A pull on a kitchen appliance's mains cord must never reach the solder joints inside. This part presses the cord against a fixed saddle. The datum is the plane of two boss ends.
- The bosses are 14 mm apart, 6.3 mm across, with 2.35 mm pilot holes.
- The cord is round, 5 mm across, with two cores, and runs midway between the bosses.
- The saddle lies 3.5 mm beyond the datum, on the cord's side. It is an oblong ring with an opening 7 mm wide along the cord, so the cord crosses two walls.
- On the other side there is 9.7 mm of room.
- Pull: 60 N, repeated 25 times, without harm to the insulation.
- The part sits beside live wires, in a warm housing.
- 200,000 a year.

The clamp has to keep its pressure for years in the warm and lies beside live wires, so it is flame-retardant PA6 with 30% glass. It is a moulded bar, 24 × 10 × 3 mm, with two 3.2 mm holes for screws into the bosses.

The screws draw the bar down onto the boss ends. That fixes the gap to the saddle at 3.5 mm however hard they are tightened, so the 5 mm cord is always squeezed by the same 1.5 mm.

Friction alone may let a smooth cord creep. So a tooth, 2 mm thick and 1.5 mm high, pushes the cord into the ring's opening between the two walls and kinks it. The tooth is 7.2 mm wide, which just fits the 7.7 mm between the bosses. Its sides are tapered, and its upright corners and the edges of its crest are rounded to 0.5 mm. Left sharp, the crest's two long edges, over which the cord is kinked, could cut the insulation. The crest would be 1.5 mm thick with sharp edges; the rounding leaves 0.6 mm of it flat. The cord also bends over the saddle's two walls, so the saddle's designer is asked to round their edges to 0.5 mm too. The pull remains to be tested.

The part in CadQuery (millimetres):

```python
"""Cord clamp."""

import cadquery as cq

WALL = 2
BOSS_D = 6.3
CLEAR_D = 3.2
CLAMP_SPAN = 14
CLAMP_W = 10
CLAMP_T = 3
CLAMP_TOOTH = 1.5

clamp = (
    cq.Workplane("XY")
    .slot2D(CLAMP_SPAN + CLAMP_W, CLAMP_W)
    .pushPoints([(-CLAMP_SPAN / 2, 0), (CLAMP_SPAN / 2, 0)])
    .circle(CLEAR_D / 2)
    .extrude(-CLAMP_T)
)

# a tooth that kinks the cord into the saddle's ring, rounded all over to spare the insulation
tooth = (
    cq.Workplane("XY")
    .rect(CLAMP_SPAN - BOSS_D - 0.5, WALL)
    .extrude(CLAMP_TOOTH, taper=10)
    .edges("not <Z")
    .fillet(0.5)
)

result = clamp.union(tooth)
```
